Behind a robot's waist, one part must hold the battery's tray in front of it and the control board behind, and anchor the servo leads. The waist is a channel open to the rear, with flanges 2 mm thick, 26 mm apart inside and 60 wide at their rear edges; measure from the middle of its opening. M3 screws come through the flanges 8.5 mm in from their edges, at ±10 sideways below and ±11.5 above. Under the middle of the upper flange, a screw head reaches to 14.15 mm inside the opening. The tray's back wall lies 15.5 mm inside, and two bosses reach from it to the opening; they are screwed on at mid-height, 3 mm to the right and 25 to the left. The board, 82 × 58 mm and centred 6 mm low, stands on four posts at ±24 sideways and ±14 in height. A fall of about 4 J comes down these posts. Up to four leads arrive at each corner of the board and may be tugged. 2,000 a year.

The fall should go into the waist's flanges, not into screws. So the plate stands on the flange edges, with the posts directly over them, and the screws only hold it there.

It is cut by laser from 2 mm aluminium 5052-H32. Two 32.6 mm wide tongues are bent forward to lie inside the flanges. They hold clinch nuts, since no spanner can reach behind them. An M3 clinch nut needs 4.8 mm from its middle to the edge, and the upper nuts have just that; tongues 32 mm wide would leave them 0.3 less. The tongues end 13.5 mm inside, 2 mm short of the tray's back wall and 0.65 short of the screw head under the upper flange. Relief slots 1.7 mm wide run 1.5 mm past each bend line, so the plate beside them stays flat. They end 6 mm short of the posts' middles; slots 2 mm wide would leave 5.7, too little for a clinched post.

Beside the tongues the plate is 40 mm high, which leaves 6 mm from the middle of each clinched post to the edge. At both ends a lug 11 mm wide and 68 high reaches 50 mm from the middle, past the board's 41. A 4 × 2 mm slot near each lug's upper and lower end takes a cable tie, so a tug stops there and not at a plug.

The part in CadQuery (millimetres):

```python
"""Carrier. Closes the back of the beam, the waist's channel: it stands on the edges of both flanges, and a tongue is screwed inside each.

x runs to the robot's left, y to the back and z up from the beam's underside; the middle of the opening lies at (0, 24, 15).
"""

import math

import cadquery as cq

T = 2
BEND_R = 2  # one sheet thickness, so that the bends don't crack
BOLT_HOLE = 3.2
CORNER_R = 2
BEAM_H = 30
CLINCH = (6.3, 1.5, 4.2, 0.9)
STANDOFF_D = 4.2
TRAY_SCREWS = (-3, 25)
CARRIER_Y = 24
CARRIER_RIM = 6  # a clinched standoff's distance from the edge
TONGUE_W = 32.6  # leaves the upper clinch nuts the 4.8 that they need from their middles to its sides
TONGUE_TIP = 10.5
TONGUE_RELIEF = (1.7, 1.5)  # width, and depth past the bend; a wider one would come nearer to the posts than CARRIER_RIM
CARRIER_SCREW_Y = 15.5
CARRIER_SCREW_X = (10, 11.5)  # out from the middle: below, between the brackets of the hip servos; above, where a driver passes beside the robot's head
LUG = (50, 11, 68)  # how far the lugs for the leads reach from the middle, their width and their height
LEAD_TIE_Z = 30
BOARD_Z = 9
POST_X = 24  # the four posts stand on the edges of the beam's flanges
TIE_SLOT = (4, 2)
LEAD_TIE_GRIP = 5


def grid(across, along):
    return [(x * across / 2, y * along / 2) for x in (-1, 1) for y in (-1, 1)]


FLANGES = (T / 2, BEAM_H - T / 2)
CARRIER_SCREWS = [[(side * x, CARRIER_SCREW_Y) for side in (-1, 1)] for x in CARRIER_SCREW_X]
POSTS = [(side * POST_X, z) for side in (-1, 1) for z in FLANGES]
CARRIER_H = BEAM_H - T + 2 * CARRIER_RIM
LEAD_SLOTS = [(x, BOARD_Z + z) for x, z in grid(2 * (LUG[0] - LEAD_TIE_GRIP) - TIE_SLOT[1], 2 * LEAD_TIE_Z)]

outer_r = BEND_R + T
root = BEAM_H / 2 - T - outer_r  # from the beam's middle to where a tongue's bend begins

lugs = (
    cq.Workplane("XZ", origin=(0, CARRIER_Y, BOARD_Z))
    .pushPoints([(side * (LUG[0] - LUG[1] / 2), 0) for side in (-1, 1)])
    .rect(*LUG[1:])
    .extrude(-T)
    .edges("|Y")
    .fillet(CORNER_R)
)
carrier = (
    cq.Workplane("XZ", origin=(0, CARRIER_Y, BEAM_H / 2))
    .rect(2 * LUG[0], CARRIER_H)
    .extrude(-T)
    .pushPoints([(0, up * (root + CARRIER_H / 2)) for up in (-1, 1)])
    .rect(TONGUE_W, CARRIER_H)
    .cutBlind(-T)
    .pushPoints(grid(TONGUE_W + TONGUE_RELIEF[0], 2 * (root - TONGUE_RELIEF[1]) + CARRIER_H))
    .slot2D(CARRIER_H, TONGUE_RELIEF[0], 90)
    .cutBlind(-T)
    .union(lugs)
    .pushPoints([(x, z - BEAM_H / 2) for x, z in POSTS])
    .circle(STANDOFF_D / 2)
    .cutBlind(-T)
    .pushPoints([(x, z - BEAM_H / 2) for x, z in LEAD_SLOTS])
    .slot2D(*TIE_SLOT, 90)
    .cutBlind(-T)
    .pushPoints([(x, 0) for x in TRAY_SCREWS])
    .circle(BOLT_HOLE / 2)
    .cutBlind(-T)
)

bend_y = CARRIER_Y - BEND_R
diagonal = math.sqrt(0.5)
for up, screws in zip((-1, 1), CARRIER_SCREWS):
    bend_z = BEAM_H / 2 + up * root
    tongue = (
        cq.Workplane("YZ")
        .moveTo(TONGUE_TIP, bend_z + up * outer_r)
        .lineTo(bend_y, bend_z + up * outer_r)
        .threePointArc(
            (bend_y + outer_r * diagonal, bend_z + up * outer_r * diagonal),
            (bend_y + outer_r, bend_z),
        )
        .lineTo(CARRIER_Y, bend_z)
        .threePointArc(
            (bend_y + BEND_R * diagonal, bend_z + up * BEND_R * diagonal),
            (bend_y, bend_z + up * BEND_R),
        )
        .lineTo(TONGUE_TIP, bend_z + up * BEND_R)
        .close()
        .extrude(TONGUE_W / 2, both=True)
        .edges("|Z and <Y")
        .fillet(CORNER_R)
        .cut(cq.Workplane("XY").pushPoints(screws).circle(CLINCH[2] / 2).extrude(BEAM_H))
    )
    carrier = carrier.union(tongue)

result = carrier
```
